- Job: cross wall in a drone's nose; carries the steerable nose leg and its servo.
- Datum: centre line, x to the drone's left; heights above level ground.
- Leg: two bearing blocks on the front face, M8 at x = ±48, heights 675 and 847. Metal posts behind the same bolts lead the drag to webs further aft.
- Landing: lower block pushes aft with 4.7 kN, upper pulls forward with 3.4 kN; 1.64 kN acts upward on the lower block.
- Servo on the front: M4 at x = 83 and 171, heights 795 and 853; pushrod force up to 660 N.
- Floors 6 mm thick, mid-height 770, meet both faces. Their tabs are 50 mm wide, at x = ±265 on the front floor and x = ±205 on the rear one.
- Keels 4 mm thick cross at x = ±355.
- Belly inside: about 597 high at the centre, 630 at x = 200, 715 at x = 350.
- An access opening above spans x = ±322, with a rim to ±336. Cables pass fore and aft.
- Dry bay, some damp. 6 a year.

The wall must spread bolt loads and locate its neighbours, so I cut it from 12 mm birch plywood by laser and drill the servo's four small holes in a jig. The upward 1.64 kN on the lower block's two M8 bolts gives 820/(8 x 12) = 8.5 MPa of bearing. The drag passes through the wall's thickness into the posts, so the plywood is clamped there rather than bent.

The lower edge follows the belly for bonding. The top stops at 960 between x = ±340, clear of the access rim; outside that, two ears reach the upper skin. Slots from above take the keels in half laps.

Floor tabs enter 50 mm wide slots. These are 9 mm high for 6 mm floors, because the laser used cuts no enclosed slot narrower than three quarters of the sheet; glue fills the rest. Two holes, 110 x 120 mm, pass the cables. Two more lighten the wall below the floors.

CAD program (CadQuery, mm):

```python
"""Nose bulkhead, laid flat as seen from ahead: x to the drone's left from the centre line, y the height above ground, z forward from mid-thickness."""

import math
import cadquery as cq

SKIN = 1.5  # sandwich: 160 g twill at 45 degrees each side of 1.2 foam, 0.75 kg/m2; glass plies replace the core at edges and screws
PLY, THIN_PLY = 6, 4  # ribs and panels of birch aircraft plywood
BOND = 0.15
LAP = 0.1  # between sheets that lie on each other
SLOT_PLAY = 0.1  # round a tab or in a half lap
LEAST_SLOT = 0.75  # of the thickness: the laser cuts no enclosed slot narrower, so thin tabs sit on the floor of theirs under a fillet of glue
CLEAR = {3: 3.4, 4: 4.5, 5: 5.5, 6: 6.6, 8: 9}  # ISO 273 medium
JOINT_X, WING_TIP_X = 1300, 3510
BODY_ROWS = [
    (0, 0, 2900, 790, 960, 298, 238),
    (100, 64, 2894, 791, 960, 296, 232),
    (200, 215, 2874, 797, 962, 288, 217),
    (350, 495, 2820, 826, 967, 256, 199),
    (520, 835, 2730, 878, 974, 200, 181),
    (705, 1150, 2618, 930, 981, 144, 165),
    (900, 1400, 2525, 967, 986, 101, 137),
    (1100, 1590, 2488, 984, 988, 69, 92),
    (JOINT_X, 1735, 2535, 990, 990, 56, 56),
]  # NACA four-digit thickness
WING_ROWS = [BODY_ROWS[-1], (WING_TIP_X, 3170, 3788, 1102, 1156, 32, 32)]  # 5 degrees of washout trim the tailless wing
KEEL_X = 355
NOSE_BULKHEAD_Y, NOSE_BULKHEAD_T, NOSE_BULKHEAD_X, NOSE_BULKHEAD_TOP = 616, 12, 388, 960
DECK_Z = 770
DECK_TAB = 265
TRAY_TAB = 205
TAB_W = 50
LOW_RAIL = 25
NOSE_BULKHEAD_HOLES, NOSE_BULKHEAD_LOW_HOLES, NOSE_BULKHEAD_DIP = [(200, 310)], [(100, 250)], 340
FITTING_T = 5  # hinge ribs, horns and arms
BIG_SERVO_SIZE, BIG_SERVO_HOLES = (110, 70, 30), (88, 58)
ROD_L = 130
ARM_AT = 5
SERVO_AT = 14
NOSE_LEG_BACK = 44
STEER_BLOCKS_Z = (665, 837)
STEER_BLOCK_H = 20
STEER_SCREW_X = 48
PLUG_FLANGE = 6


def lerp(a, b, f):
    return a + (b - a) * f


def fair(xs, ys, first, last):
    """A draughtsman's spline through the points, with the given slopes at its ends."""
    n = len(xs) - 1
    h = [b - a for a, b in zip(xs, xs[1:])]
    d = [(b - a) / w for a, b, w in zip(ys, ys[1:], h)]
    m = [first, *d[1:], last]
    for _ in range(40):
        for i in range(1, n):
            m[i] = (3 * (h[i] * d[i - 1] + h[i - 1] * d[i]) - h[i] * m[i - 1] - h[i - 1] * m[i + 1]) / (2 * (h[i - 1] + h[i]))

    def value(x):
        i = min(max(sum(k <= x for k in xs) - 1, 0), n - 1)
        t = (x - xs[i]) / h[i]
        return (1 + 2 * t) * (1 - t) ** 2 * ys[i] + t * t * (3 - 2 * t) * ys[i + 1] + h[i] * t * (1 - t) * ((1 - t) * m[i] - t * m[i + 1])

    return value


def slopes(a, b):
    return [(q - p) / (b[0] - a[0]) for p, q in zip(a[1:], b[1:])]


def naca(u):
    """Share of the full thickness at u squared of the chord."""
    return 2.969 * u - 1.26 * u**2 - 3.516 * u**4 + 2.843 * u**6 - 1.036 * u**8


PLACES, *COLUMNS = zip(*BODY_ROWS)
BODY = [fair(PLACES, column, 0, last) for column, last in zip(COLUMNS, slopes(*WING_ROWS))]


def outer(x, u, side):
    """The point on the body's section at x. side is 1 above and -1 below; u runs from nose to tail."""
    nose, tail, z0, z1, up, down = [curve(abs(x)) for curve in BODY]
    return x, lerp(nose, tail, u * u), lerp(z0, z1, u * u) + side * ((up if side > 0 else down) * naca(u) + lerp(LAP, SKIN + BOND / 2, u * u))


def normal(x, u, side):
    p = [v - w for v, w in zip(outer(x + 0.01, u, side), outer(x - 0.01, u, side))]
    q = [v - w for v, w in zip(outer(x, u + 1e-5, side), outer(x, u - 1e-5, side))]
    n = (p[1] * q[2] - p[2] * q[1], p[2] * q[0] - p[0] * q[2], p[0] * q[1] - p[1] * q[0])
    return [v * side / math.hypot(*n) for v in n]


def point(x, u, side, depth):
    """The same, at a depth under the surface."""
    n = normal(x, u, side)
    n[0] = 0
    return tuple(p - v * depth / sum(w * w for w in n) for p, v in zip(outer(x, u, side), n))


def height(x, y, side, depth):
    low, high = 0, 1
    for _ in range(20):
        u = (low + high) / 2
        low, high = (u, high) if point(x, u, side, depth)[1] < y else (low, u)
    return point(x, (low + high) / 2, side, depth)[2]


def edge(x, side):
    """The bulkhead's top (1) or bottom (-1), clear of the skin at both of its faces."""
    # Where the body's skins slope across a web's edge, its bond line is thinner at the near face.
    found = [height(x, NOSE_BULKHEAD_Y + w, side, SKIN + BOND / 2) for w in (-NOSE_BULKHEAD_T / 2, NOSE_BULKHEAD_T / 2)]
    return min(found) if side > 0 else max(found)


def lighten(plate, spans, margin, floor=-math.inf, roof=math.inf):
    """Cuts a lightening hole over each of the spans."""
    for a0, a1 in spans:
        (low0, high0), (low1, high1) = [(max(edge(a, -1) + margin, floor), min(edge(a, 1) - margin, roof)) for a in (a0, a1)]
        r = min(0.4 * min(high0 - low0, high1 - low1, a1 - a0), 30)
        centres = [(a0 + r, low0 + r), (a1 - r, low1 + r), (a1 - r, high1 - r), (a0 + r, high0 - r)]
        plate = plate.polyline(centres).close().offset2D(r).cutBlind(NOSE_BULKHEAD_T)
    return plate


STEER_BOLTS = [(x, z + STEER_BLOCK_H / 2) for z in STEER_BLOCKS_Z for x in (-STEER_SCREW_X, STEER_SCREW_X)]
BARREL_TOP = STEER_BLOCKS_Z[1] + STEER_BLOCK_H
STEER_SKEW = math.asin((NOSE_LEG_BACK - BIG_SERVO_SIZE[2] / 2) / ROD_L)
STEER_SERVO = (ROD_L * math.cos(STEER_SKEW), BARREL_TOP + PLUG_FLANGE + ARM_AT + FITTING_T)  # its shaft

# Its four screws, from the shaft in the plane of the pushrod.
SERVO_SCREWS = [
    (STEER_SERVO[0] + b * BIG_SERVO_HOLES[0] / 2, STEER_SERVO[1] - SERVO_AT - BIG_SERVO_SIZE[1] / 2 + a * BIG_SERVO_HOLES[1] / 2)
    for a in (1, -1)
    for b in (1, -1)
]

# The left half, between the skins
places = [NOSE_BULKHEAD_X * (1 - math.cos(math.pi * k / 30)) / 2 for k in range(31)]
top, bottom = ([(a, edge(a, side)) for a in places] for side in (1, -1))
bulkhead = (
    cq.Workplane("XY", origin=(0, 0, -NOSE_BULKHEAD_T / 2))
    .spline(bottom)
    .lineTo(*top[-1])
    .spline(top[-2::-1], includeCurrent=True)
    .close()
    .extrude(NOSE_BULKHEAD_T)
)
bulkhead = lighten(bulkhead, NOSE_BULKHEAD_HOLES, 30, floor=DECK_Z + 30, roof=NOSE_BULKHEAD_TOP - 40)
bulkhead = lighten(bulkhead, NOSE_BULKHEAD_LOW_HOLES, LOW_RAIL, roof=DECK_Z - LOW_RAIL)

# Half lap for the keel, open at the top
keel_lap = (edge(KEEL_X, 1) + edge(KEEL_X, -1)) / 2
bulkhead = (
    bulkhead.pushPoints([(KEEL_X, keel_lap + 200)])
    .rect(THIN_PLY + 2 * SLOT_PLAY, 400 + 2 * SLOT_PLAY)
    .cutBlind(NOSE_BULKHEAD_T)
)

# Dip in the top
bulkhead = (
    bulkhead.moveTo(-50, NOSE_BULKHEAD_TOP)
    .lineTo(NOSE_BULKHEAD_DIP - 20, NOSE_BULKHEAD_TOP)
    .tangentArcPoint((NOSE_BULKHEAD_DIP, NOSE_BULKHEAD_TOP + 20), relative=False)
    .lineTo(NOSE_BULKHEAD_DIP, NOSE_BULKHEAD_TOP + 300)
    .lineTo(-50, NOSE_BULKHEAD_TOP + 300)
    .close()
    .cutBlind(NOSE_BULKHEAD_T)
)

# Slots for the tabs of the deck and the tray
slot_low = DECK_Z - PLY / 2 - SLOT_PLAY
slot_high = DECK_Z - PLY / 2 + max(PLY + SLOT_PLAY, LEAST_SLOT * NOSE_BULKHEAD_T)
bulkhead = (
    bulkhead.pushPoints([(x, (slot_low + slot_high) / 2) for x in (DECK_TAB, TRAY_TAB)])
    .rect(TAB_W + 2 * SLOT_PLAY, slot_high - slot_low)
    .cutBlind(NOSE_BULKHEAD_T)
)

# Both halves, with the screws of the steering
result = (
    bulkhead.mirror("YZ", union=True)
    .pushPoints(STEER_BOLTS)
    .circle(CLEAR[8] / 2)
    .cutBlind(NOSE_BULKHEAD_T)
    .pushPoints(SERVO_SCREWS)
    .circle(CLEAR[4] / 2)
    .cutBlind(NOSE_BULKHEAD_T)
)
```
